A spraying drone has a frame of two 1.5 mm aluminium plates with a 36 mm gap. Each landing leg is fixed under the lower plate by two M3 bolts that come down through both plates, 22 mm apart on a line pointing outward. Something has to stand between the plates over each leg, so that the bolts can be tightened and the upper plate shares the leg's load. In a 3 g landing a leg brings in 20 N m, in the plane of the two bolts. Every gram counts, since the aircraft flies. It will meet rain and crop chemicals. Four per aircraft, 800 a year.

The block is a spacer and a strut: 20 N m over 22 mm between bolts is a push or pull of about 910 N at each bolt. I put a column round each bolt and join the columns at top and bottom, so that they work as a frame in the plane of the load.

The piece is 36 mm high, 31 mm wide and 6 mm thick, milled from 6061 aluminium and anodised. Each column is 9 mm wide; less its 3.4 mm hole it has 54 − 9 = 45 mm², which makes 20 MPa. That leaves room for a 13 x 24 mm window, which saves about 5 g. Its corners have a 3.5 mm radius, so that an ordinary cutter can form them, and 6 mm of metal stays above and below it. Columns and bars also bend, as in any frame with an open middle, and the bars bend hardest. If the plates hold the block only sideways, each bar passes half of the 910 N, 455 N, from one column to the other. At the window's side, 6.5 mm from the bar's middle, that is 455 x 6.5 = 2,960 N mm on a section modulus of 6 x 6² / 6 = 36 mm³, or 82 MPa: about a third of the 240 MPa at which 6061-T6 yields. The bolt holes run the full height and are drilled in a jig. The outer corners have a 1 mm chamfer.

The model, in CadQuery:

```python
"""Leg block. Stands between the plates over a leg; its bolts run along y."""

import cadquery as cq

M3_CLEAR = 3.4
PLATE_GAP = 36
CLAMP_CORNER = 1
LEG_BOLT_X = (74, 96)
BLOCK_W, BLOCK_T, BLOCK_WINDOW, BLOCK_WINDOW_R = 31, 6, (13, 24), 3.5  # takes a leg's moment, 20 N m in a 3 g landing, into both plates


window = cq.Workplane("XY").box(*BLOCK_WINDOW, BLOCK_T).edges("|Z").fillet(BLOCK_WINDOW_R)

bolts = (
    cq.Workplane("XZ")
    .rarray(LEG_BOLT_X[1] - LEG_BOLT_X[0], 1, 2, 1)
    .circle(M3_CLEAR / 2)
    .extrude(PLATE_GAP, both=True)
)

block = (
    cq.Workplane("XY")
    .box(BLOCK_W, PLATE_GAP, BLOCK_T)
    .edges("|Z")
    .chamfer(CLAMP_CORNER)
    .cut(window)
    .cut(bolts)
)

result = block
```
